Under a spraying drone, four brace tubes from the legs meet above a radar. This piece and an identical one, face to face, join them.

- Tubes: 16 mm outside, all in one plane, pointing at one centre and ending 14 mm from it. They lie at 54.4 degrees to either side of the aircraft's cross axis.
- Radar: 92 mm across, 0.42 kg, hung below. It has four M4 threads on a 60 mm circle, on the cross axis and the long axis, in feet 9 mm across that stand 8 mm above its body and so keep it clear of the sleeves.
- A 3 g landing puts about 225 N along a tube, either way.
- Wet crop, mud and chemicals; no corrosion traps.
- 60,000 pieces a year.

A joint split in the plane of the tubes needs no welding and no drilled tubes, and one mould makes both halves. Glass-filled nylon, injection-moulded, stands the chemicals and is stiff enough to clamp.

Each half has four half-sleeves with 3 mm walls. They reach 62 mm from the centre, so each tube is gripped over 48 mm. The bores begin at 13.5 mm, and the shoulder there stops a tube from sliding inward.

The halves stay 0.4 mm apart when they meet the tubes, so the screws squeeze the tubes and not each other. A 2.8 mm web, 76 mm across, joins the sleeves.

The radar's own four screws do the clamping. They pass through both halves in the gaps between the sleeves, in bosses that end 4.5 mm from the split plane, so the radar adds no fastenings. Whether the grip holds 225 N without slip is to be tested.

CAD program (FreeCAD, mm):

```python
"""Brace hub."""

import math
import FreeCAD as App
import Part
from FreeCAD import Vector

DRAFT = 2
NYLON_SLIT = 0.4
SKID_X = 257
SKID_Z = 20
SPLAY = 8
RAKE = 22
KNEE_Y = 402
BRACE_Z = 224
BRACE_D = 16
BRACE_START = 14
HUB_L = 62
CLAMP_WALL = 3
RADAR_SCREW = 30


def sin(a):
    return math.sin(math.radians(a))


def cos(a):
    return math.cos(math.radians(a))


def tan(a):
    return math.tan(math.radians(a))


def ring_of(d, count, start=0):
    return [(d / 2 * cos(start + 360 * k / count), d / 2 * sin(start + 360 * k / count)) for k in range(count)]


def turned(profile, angle):
    """A round solid through (radius, height) points, lying along a bearing."""
    way = Vector(cos(angle), sin(angle), 0)
    parts = []
    for (r0, h0), (r1, h1) in zip(profile, profile[1:]):
        if r0 == r1:
            parts.append(Part.makeCylinder(r0, h1 - h0, way * h0, way))
        else:
            parts.append(Part.makeCone(r0, r1, h1 - h0, way * h0, way))
    return parts[0].multiFuse(parts[1:])


def bosses(points, d, z0, z1, draft=DRAFT):
    """Round posts, d across at z0 and narrowing toward z1."""
    h = z1 - z0
    return [Part.makeCone(d / 2, d / 2 - h * tan(draft), h, Vector(x, y, z0)) for x, y in points]


TEE_HEIGHT = (BRACE_Z - SKID_Z) / cos(SPLAY)
BRACE_WAY = Vector(SKID_X - TEE_HEIGHT * sin(SPLAY), KNEE_Y - TEE_HEIGHT * tan(RAKE), 0)
BRACE_BEARING = math.degrees(math.atan2(BRACE_WAY.y, BRACE_WAY.x))

RADAR_SCREWS = ring_of(2 * RADAR_SCREW, 4)
HUB_SLEEVES = [(a, BRACE_D, 10, HUB_L, BRACE_START - 0.5) for a in (BRACE_BEARING, -BRACE_BEARING, 180 + BRACE_BEARING, 180 - BRACE_BEARING)]
sleeves = HUB_SLEEVES
through = RADAR_SCREWS
screw = 4

tubes = []
for angle, d, start, end, _ in sleeves:
    r = d / 2 + CLAMP_WALL
    tubes.append(turned([(d / 2, start), (r, start + 1), (r, end - 1), (d / 2, end)], angle))
half = tubes[0].multiFuse(tubes[1:])

# Keep what lies above the slit
half = half.common(Part.makeBox(200, 200, 50, Vector(-100, -100, NYLON_SLIT / 2)))

# The web's seam lies inside a sleeve, so its rim stays whole between sleeves
web_r = RADAR_SCREW + 8
web_h = CLAMP_WALL - NYLON_SLIT / 2
web = Part.makeCone(web_r, web_r - web_h * tan(DRAFT), web_h, Vector(0, 0, NYLON_SLIT / 2))
web.rotate(Vector(0, 0, 0), Vector(0, 0, 1), BRACE_BEARING)

posts = bosses(through, 2 * screw + 1.5, NYLON_SLIT / 2, CLAMP_WALL + 1.5)
half = half.multiFuse([web] + posts).removeSplitter()

for x, y in through:
    half = half.cut(Part.makeCylinder((screw + 0.5) / 2, CLAMP_WALL + 1.5, Vector(x, y, 0)))
for angle, d, _, end, start in sleeves:
    half = half.cut(turned([(0, start - 1), (d / 2, start), (d / 2, end + 3)], angle))

result = half.removeSplitter()
Part.show(result)
```
